- Job: the lower wall round the back and sides of a pallet truck's drive frame. It closes the body near the floor and carries the rider's platform and the bumper.
- Datum: x rearward, y from the truck's middle, z from the floor.
- Outer faces at y = ±375 and x = 636. Rear corners follow a cover above, with a radius of 45 to 50.
- Front ends join a bulkhead at x = 295 to 307. Side plates stand on the top edge at z = 250.
- Two platform brackets, 12 thick, are fixed to the rear face at y = ±149, from z = 62 to 230. A 150 kg rider puts 816 N m on the pair. Ribs back them inside at z = 86 and 221.
- Bumper lugs take pairs of M8 screws, 30 apart, at z = 69: centred at x = 325 on each side and y = ±210 at the rear.
- Rear face: an M12 x 1 sensor at y = -132, z = 200, and a 20 cable hole at y = -92, z = 125.
- Each side: a plain 5 hole at x = 471, z = 101.
- At least 30 above the floor. 200 a year.

The wall has to carry brackets and screwed lugs, and be the body's outside face. One strip of S235, laser-cut and folded at two corners, does all of that with no seam at the back.

I make it 8 thick. An M8 screw then has a full diameter of thread in the plate, so the lugs need no nuts behind them. Each platform bracket brings about 408 N m, which the plate passes to the ribs beside the bracket's ends. The ribs are 135 apart, so that is a push and pull of 3.0 kN.

The wall runs from 35 to 250 above the floor. The corners are 48 outside and 40 inside, five times the thickness, so the plate bends without cracking and lines up with the cover. The cable hole is laser-cut; the threaded holes are drilled and tapped after bending. The cut edges get a 0.3 break by hand, because people brush against them. Powder coat follows welding.

The part in CadQuery (millimetres):

```python
"""Skirt."""

import cadquery as cq

SIDES = (-1, 1)
HALF = 375  # half the body's width
EDGE_BREAK = 0.3  # on the cut edges of the plates that a hand meets
SMALL_HOLE = 5
SKIRT_HOLE = (471, 101)
BODY_FRONT, BODY_REAR = 295, 636
SKIRT_T, SKIRT_R, SKIRT_LOW, SKIRT_TOP = 8, 48, 35, 250
BUMPER_X = (352, 766)
STAY_Y = 210
BLOCK, BUMPER_SCREWS = (54, 32, 30), (30, 69)  # length, width, height; apart, height
BLOCK_X = BUMPER_X[0] - BLOCK[0] / 2
SCREW_D = 8  # M8
WAY_D = 20
SKIRT_WAY = (-92, 125)
PROX_D = 12
STEP_SENSOR_AT = (-132, 200)  # y, z: it sees the ramp's edge when the platform is folded


def rounded_block(rear, half, r):
    """A block from the body's front to its rear, with the two upright rear edges rounded."""
    return (
        cq.Workplane("XY", origin=(BODY_FRONT, 0, SKIRT_LOW))
        .box(rear - BODY_FRONT, 2 * half, SKIRT_TOP - SKIRT_LOW, centered=(False, True, False))
        .edges("|Z and >X")
        .fillet(r)
    )


def skirt_blank():
    """The bent sheet, with its long cut edges broken."""
    return (
        rounded_block(BODY_REAR, HALF, SKIRT_R)
        .cut(rounded_block(BODY_REAR - SKIRT_T, HALF - SKIRT_T, SKIRT_R - SKIRT_T))
        .edges("(<Z or >Z or <X) exc (<X and |Y)")
        .chamfer(EDGE_BREAK)
    )


apart, screw_z = BUMPER_SCREWS

flank_holes = (
    cq.Workplane("XZ")
    .pushPoints([(BLOCK_X + k * apart / 2, screw_z) for k in SIDES])
    .circle(SCREW_D / 2)
    .pushPoints([SKIRT_HOLE])
    .circle(SMALL_HOLE / 2)
    .extrude(HALF, both=True)
)

rear_holes = (
    cq.Workplane("YZ", origin=(BODY_REAR, 0, 0))
    .pushPoints([(s * STAY_Y + k * apart / 2, screw_z) for s in SIDES for k in SIDES])
    .circle(SCREW_D / 2)
    .pushPoints([SKIRT_WAY])
    .circle(WAY_D / 2)
    .pushPoints([STEP_SENSOR_AT])
    .circle(PROX_D / 2)
    .extrude(-SKIRT_T)
)

result = skirt_blank().cut(flank_holes).cut(rear_holes)
```
